- Front half of a finger segment. It carries the next segment on a hinge and lets two cords through.
- Datum: middle of the rear glue face, 14 x 14 mm; y forward, z to the back of the finger.
- Dowels of 1.75 mm at x ±4, z 0.
- Hinge pin: 2.85 mm, along x at y 11.5, z 0. It turns in the next segment's tongue, so it must stay still here.
- That tongue is 6.8 mm wide, ends square 3.7 mm behind the pin, and swings 0 to 90 degrees toward the palm. The shoulders beside it stand 6.3 mm ahead of the pin.
- Tendon, 0.6 mm, up to 25 N: enters at x −0.9, z 0.5 (straight) to −1.3 (shut). At y 7.8 it lies between z −2.5 (straight) and −5.2 (shut), and should touch nothing.
- Elastic, 1 mm: enters at x 0.7, z 3, and runs to the middle.
- Finger no wider than 17 mm.
- Ten a year, rinsed by hand.

A fork printed standing on its glue face needs no supports, so this half is PLA with its two cheeks pointing up. The gap is 7.4 mm, which leaves 0.3 mm on each side of the tongue, and flares at the mouth. With 13.8 mm over the cheeks, each is 3.2 mm thick.

Both cheeks are drilled in one pass to 2.9 mm, a close seat in which the pin is glued.

The web behind the gap is the straight stop for the tongue's square end. Toward the palm the cheeks are round, 6 mm about the pin, and the body is bevelled so that the two segments can fold to 90 degrees.

The tendon swings as the hinge shuts, so its way is a slot 1.6 mm wide that fans out in height. At the web a floor would have to lie at z −5.9, 0.4 mm below the line's lowest edge. But the body itself ends at z −6 there, so the floor would thin to 0.1 mm, which a 0.4 mm nozzle can't print. The slot is therefore open to the palm from y 6.2, where the floor is still 0.8 mm thick, to the web at y 7.8. The elastic has a 2 mm channel above it.

CAD program (CadQuery, mm):

```python
"""First fork. Front half of the first segment.

The solid's origin is the middle of the rear glue face. The hinges', seams' and skin's places along y count from the finger's root, 33 mm behind it.
"""

import math
import cadquery as cq

FAR = 40  # reach of cuts that run right through
KNUCKLE_Y = 14.5  # the hinge at this segment's rear end
KNUCKLE_TONGUE_REACH = 5.2
MIDDLE_Y = 44.5
MIDDLE_Z = 0
MIDDLE_TONGUE = 6.8
MIDDLE_TONGUE_REACH = 3.7
MIDDLE_CHEEK_REACH = 6
MIDDLE_TOP = 6.9
MIDDLE_WIDTH = 13.8
MIDDLE_SWING = 90
PLAY = 0.3  # round and beside each tongue
EDGE = 0.3  # chamfer of seams, mouths and forks
SEAT_HOLE_D = 2.9
DOWEL_HOLE_D = 2
DOWEL_DEPTH = 2.8
CORD_ARM = 3
CHANNEL_D = 2
CORD_SHIFT = 1.9  # at the knuckle the tendon lies so far toward the hand and the elastic so far from it, so that they cross without touching
TENDON_WAY_WIDTH = 1.6
FIRST_ROOF, FIRST_FLOOR = (6, -1.4), (4, -5.9)  # of its way through the first segment, at the knuckle's web and at the middle hinge's
FIRST_OPEN = 1.5  # length behind the middle hinge's web where that way is open to the palm, as its floor would be too thin to print
FIRST_SEAM = 33
FIRST_WAIST = (FIRST_SEAM, 14, 14, 4.6)
FIRST_FRONT_SKIN = [FIRST_WAIST, (MIDDLE_Y, MIDDLE_WIDTH, 13.8, 4.5), (51, 13.2, 13.4, 4.3)]
CROWN_CUT = 0.35  # the back is a flat that cuts so deep into the rounded section, and leaves a crease along each side
DOWEL_PITCH = 8


def skin(y, width, height, corner):
    """One cross-section of the piece."""
    side, back = width / 2, height / 2
    x = side - corner
    low, high = corner - back, back + CROWN_CUT - corner  # centres of the corners' rounds
    crease = math.asin((corner - CROWN_CUT) / corner)
    crease_x = x + corner * math.cos(crease)
    high_mid = (x + corner * math.cos(crease / 2), high + corner * math.sin(crease / 2))
    low_mid = (x + corner * math.sqrt(0.5), low - corner * math.sqrt(0.5))
    return (
        cq.Workplane("XZ", origin=(0, y - FIRST_SEAM, 0))
        .moveTo(x, -back)
        .threePointArc(low_mid, (side, low))
        .lineTo(side, high)
        .threePointArc(high_mid, (crease_x, back))
        .lineTo(-crease_x, back)
        .threePointArc((-high_mid[0], high_mid[1]), (-side, high))
        .lineTo(-side, low)
        .threePointArc((-low_mid[0], low_mid[1]), (-x, -back))
        .close()
        .val()
    )


def on_ear(angle):
    """A point on the ear's round, turned toward the palm by angle."""
    turn = math.radians(angle)
    return MIDDLE_CHEEK_REACH * math.cos(turn), -MIDDLE_CHEEK_REACH * math.sin(turn)


def cheek_profile():
    """A fork from the side: square on the back, round and bevelled toward the palm."""
    reach = MIDDLE_CHEEK_REACH
    slope = math.tan(math.radians(90 - MIDDLE_SWING / 2))
    end_y = -(reach + MIDDLE_TOP) * slope
    return (
        cq.Workplane("YZ", origin=(0, pin, MIDDLE_Z))
        .moveTo(reach, 0)
        .threePointArc(on_ear(MIDDLE_SWING / 2), on_ear(MIDDLE_SWING))
        .lineTo(-reach, -reach * slope)
        .lineTo(-reach - MIDDLE_TOP, end_y)
        .lineTo(-FAR, end_y)
        .lineTo(-FAR, FAR)
        .lineTo(reach, FAR)
        .close()
    )


def gap_profile():
    """The gap of a fork seen from the back, flared at its mouth."""
    half_gap = MIDDLE_TONGUE / 2 + PLAY
    side = [
        (half_gap, -MIDDLE_TONGUE_REACH),
        (half_gap, MIDDLE_CHEEK_REACH - EDGE),
        (half_gap + 2 * EDGE, MIDDLE_CHEEK_REACH + EDGE),
    ]
    return (
        cq.Workplane("XY", origin=(0, pin, 0))
        .polyline(side + [(-x, y) for x, y in side[::-1]])
        .close()
    )


def cheek_bores():
    """The pin's bore through both cheeks, countersunk from outside."""
    radius, face = SEAT_HOLE_D / 2, MIDDLE_WIDTH / 2
    side = [(face - EDGE, radius), (face, radius + EDGE), (FAR, radius + EDGE), (FAR, 0)]
    return (
        cq.Workplane("XY", origin=(0, pin, MIDDLE_Z))
        .polyline([(-x, y) for x, y in side[::-1]] + side)
        .close()
        .revolve(360, (0, 0), (1, 0))
    )


pin = MIDDLE_Y - FIRST_SEAM

half = cq.Workplane(obj=cq.Solid.makeLoft([skin(*row) for row in FIRST_FRONT_SKIN]))
half = half.faces("<Y").edges().chamfer(EDGE)

half = (
    half.intersect(cheek_profile().extrude(FAR, both=True))
    .cut(gap_profile().extrude(FAR, both=True))
    .cut(cheek_bores())
)

# Both cords run straight through the first segment, back to its middle plane; the tendon touches nothing there, and its way fans out to let it swing.
rear, front = KNUCKLE_Y + KNUCKLE_TONGUE_REACH, MIDDLE_Y - MIDDLE_TONGUE_REACH
length = front - rear
slant = cq.Vector(CORD_SHIFT, MIDDLE_Y - rear, 0).normalized()
fan_plane = cq.Plane(
    origin=(-CORD_SHIFT, rear - FIRST_SEAM, 0),
    xDir=slant,
    normal=slant.cross(cq.Vector(0, 0, 1)),
)
fan = (
    cq.Workplane(fan_plane)
    .polyline([
        (0, FIRST_FLOOR[0]),
        (length, FIRST_FLOOR[1]),
        (length + 1, FIRST_FLOOR[1]),
        (length + 1, FIRST_ROOF[1]),
        (length, FIRST_ROOF[1]),
        (0, FIRST_ROOF[0]),
    ])
    .close()
    .extrude(TENDON_WAY_WIDTH / 2, both=True)
)
opening = (
    cq.Workplane(fan_plane)
    .moveTo(length - FIRST_OPEN, FIRST_ROOF[1] - FAR)
    .rect(FIRST_OPEN + 1, FAR, centered=False)
    .extrude(TENDON_WAY_WIDTH / 2, both=True)
)
channel = (
    cq.Workplane(cq.Plane(
        origin=(0, front - FIRST_SEAM, CORD_ARM),
        xDir=(0, 0, 1),
        normal=(-CORD_SHIFT, length, 0),
    ))
    .circle(CHANNEL_D / 2)
    .extrude(length + 1, both=True)
)
half = half.cut(fan.union(opening)).cut(channel)

half = (
    half.copyWorkplane(cq.Workplane("XZ"))
    .pushPoints([(-DOWEL_PITCH / 2, 0), (DOWEL_PITCH / 2, 0)])
    .cskHole(DOWEL_HOLE_D, DOWEL_HOLE_D + 2 * EDGE, 90, DOWEL_DEPTH)
)

result = half
```
